We need a coloured plate for the flat top of a pool robot's lid. The flat has six corners. Measured from the middle of its front edge, they lie at x ±34, y 0; x ±72, y 34; and x ±66, y 106. It slopes down to the rear by 3.2 degrees. The lid's wall is 2.5 mm thick there and has four upright 5 mm holes, at x ±40 and y 45 and 88. The plate must find its place by them and must not stand out below the wall. It carries no load, but hands rub over it, and it lives in sun and chlorinated water. It must never need paint. 20,000 a year.

ASA keeps its colour in the sun, so the plate is moulded in the final colour in a plain two-plate mould with an edge gate. It is 1.5 mm thick and stays 3 mm inside the edge of the flat all round, which leaves an even margin and makes it 100 mm long. The corners have a 6 mm radius. The upper edge stands 1.5 mm above the lid, where hands would rub on a sharp one, so it is rounded by 0.5 mm.

Adhesive holds it; four studs only place it. They are 4.6 mm across in 5 mm holes. The holes are upright while the plate leans by 3.2 degrees, which shifts a stud by 0.14 mm over its length, so the 0.4 mm of play is enough. The studs are 2.5 mm long and end level with the lid's inner face. Each is cored by a hole 3 mm across at its mouth; with its draft, that leaves a wall of 0.9 mm at the foot and 0.7 mm at the tip. Under a face that shows, about 60 % of the plate's 1.5 mm, or 0.9 mm, is the usual limit. A 2 mm core would leave 1.4 mm at the foot, or 93 %, and with it a likely sink mark over each stud.

CAD program (FreeCAD, mm):

```python
"""Lid trim. The orange plate on the lid's ridge; it is bonded on, and four studs place it."""

import math
import FreeCAD as App
import Part
from FreeCAD import Vector

WALL = 2.5
DRAFT = 1.0
RIDGE = [(40, 160, 238), (92, 192, 230), (88, 312, 222)], [(34, 170, 247.5), (72, 204, 245.5), (66, 276, 241.5)]
TRIM_STUDS = [(-40, 215), (40, 215), (-40, 258), (40, 258)]


def lean(height, draft=DRAFT):
    """How far a drafted face moves in over that height."""
    return abs(height) * math.tan(math.radians(draft))


def across(half):
    """A closed outline from its right half."""
    return [*half, *((-x, y) for x, y in reversed(half) if x)]


def inset(points, by):
    """An outline moved inward in plan."""
    flat = [Vector(x, y, 0) for x, y in points]
    way = math.copysign(1, sum(a.cross(b).z for a, b in zip(flat, flat[1:] + flat[:1])))
    moved = []
    for k, point in enumerate(flat):
        a = (point - flat[k - 1]).normalize()
        b = (flat[(k + 1) % len(flat)] - point).normalize()
        step = Vector(-a.y - b.y, a.x + b.x, 0) * (way * by / (1 + a.dot(b)))
        moved.append((point.x + step.x, point.y + step.y))
    return moved


def outline(points, z, radius):
    """A level wire through the points, with rounded corners."""
    corners = [Vector(x, y, z) for x, y in points]
    arcs = []
    for k, corner in enumerate(corners):
        a = (corners[k - 1] - corner).normalize()
        b = (corners[(k + 1) % len(corners)] - corner).normalize()
        half = a.getAngle(b) / 2
        reach = radius / math.tan(half)
        middle = corner + (a + b).normalize() * (radius / math.sin(half) - radius)
        arcs.append((corner + a * reach, middle, corner + b * reach))
    edges = []
    for arc, following in zip(arcs, arcs[1:] + arcs[:1]):
        edges.append(Part.Arc(*arc).toShape())
        edges.append(Part.LineSegment(arc[2], following[0]).toShape())
    return Part.Wire(edges)


def post(d, root, tip, draft=DRAFT):
    """A round boss or core pin: d across at its root, and narrower by the draft at its tip."""
    height = tip - root
    return Part.makeCone(d / 2, d / 2 - lean(height, draft), abs(height), Vector(0, 0, root), Vector(0, 0, height))


def pad(points, root, tip, radius, draft=DRAFT):
    """An outline raised from root to tip with draft."""
    by = lean(tip - root, draft)
    ends = [outline(points, root, radius), outline(inset(points, by), tip, max(radius - by, 0.3))]
    return Part.makeLoft(ends, True, True)


# The flat top of the lid's ridge
(_, y0, z0), (_, y1, z1) = RIDGE[1][0], RIDGE[1][-1]
slope = (y1 - y0) / math.hypot(y1 - y0, z1 - z0)

points = inset(across([(x, y - y0) for x, y, _ in RIDGE[1]]), 3)
trim = pad(points, 0, 1.5, radius=6, draft=3)
rim = [e for e in trim.Edges if e.CenterOfMass.z > 1.4]
trim = trim.makeFillet(0.5, rim)  # hands rub over this edge

places = [Vector(x, (y - y0) / slope, 0) for x, y in TRIM_STUDS]
studs = [post(4.6, 0, -WALL, draft=2).translated(p) for p in places]
bores = [post(3, -WALL, 0, draft=2).translated(p) for p in places]  # leaves a wall of 0.9 at the foot, against sink marks

result = trim.fuse(studs).cut(bores)
Part.show(result)
```
